- Floor of a lift-out tray for 54 glass vials, 3.7 kg full. The vials stand on it; plates above guide them.
- Datum: the turntable's axis and its flat top, 310 mm across, which the tray rests on. Angles run anticlockwise from the right, seen from above.
- Centring: a cone on the axis, 14 mm at its foot, 8 mm at its top, 3 mm high. The tray may arrive 3 mm off centre.
- Drive: a 4 mm pin at radius 161 mm and −84°, standing 3 mm above the table's top.
- Posts: four hexagons, 6.35 mm across flats, M3 threads in their ends, standing on this part at radius 17 mm (−30°) and 153 mm (−72°, 48°, 168°).
- Vials: 27 mm across; the outermost stand at radius 144 mm.
- The tray is slid in over the table by hand.
- Spilt, acidified water.
- 300 needed yearly.

The tray slides over the table before it drops, so nothing may stand out below. Everything on the underside is therefore sunk: four countersinks for M3 flat screws into the posts, and a 90° seat for the cone.

The seat is 14.2 mm wide at its mouth and runs into an 8.2 mm hole. The cone's top is 8 mm across, so the mouth still catches it 3 mm off centre. Once down, the plate lies flat on the table.

A notch 4.3 mm wide, open at the rim, takes the 4 mm drive pin. The user turns the tray until the pin enters.

I laser-cut the disc from 6.35 mm acetal, which slides well and stands dilute acid for a short time, so spills should be wiped off, and then drill and countersink it. The thickness takes the 3 mm cone with more than 3 mm left above it. At 335 mm across, the plate reaches 10 mm beyond the outermost vials.

The part in CadQuery (millimetres):

```python
"""Bottom plate."""

import math
import cadquery as cq

PLATE_D = 335
PLATE_T = 6.35
POST_R = 153
POST_TURN = 18
KEY_R, KEY_TURN = 161, 6
PILOT_D, PILOT_H = 14, 3  # its cone of 90 degrees catches the tray 3 off centre
THREADS = {2: (0.4, 2.4), 2.5: (0.45, 2.9), 3: (0.5, 3.4), 4: (0.7, 4.5), 5: (0.8, 5.5), 6: (1, 6.6), 8: (1.25, 9)}
SINK_D = 6.8
DOWN = cq.Plane(origin=(0, 0, 0), xDir=(1, 0, 0), normal=(0, 0, -1))


def polar(r, degrees):
    return r * math.cos(math.radians(degrees)), r * math.sin(math.radians(degrees))


POSTS = [polar(17, -30), *[polar(POST_R, -90 + POST_TURN + 120 * k) for k in range(3)]]

BOTTOM_SCREWS = [(x, -y) for x, y in POSTS]  # y is reversed on the underside
CONE_MOUTH = PILOT_D + 0.2
CONE_HOLE = CONE_MOUTH - 2 * PILOT_H

plate = (
    cq.Workplane("XY")
    .circle(PLATE_D / 2)
    .extrude(PLATE_T)
    .pushPoints([polar(KEY_R + 5, -90 + KEY_TURN)])
    .slot2D(10.4 + 4.3, 4.3, -90 + KEY_TURN)  # takes the turntable's key pin
    .cutThruAll()
)

plate = (
    plate.copyWorkplane(cq.Workplane(DOWN))
    .pushPoints([(0, 0)])
    .cskHole(CONE_HOLE, CONE_MOUTH, 90)  # sits on the spindle's cone
    .pushPoints(BOTTOM_SCREWS)
    .cskHole(THREADS[3][1], SINK_D, 90)  # for M3 to ISO 10642
)

result = plate
```
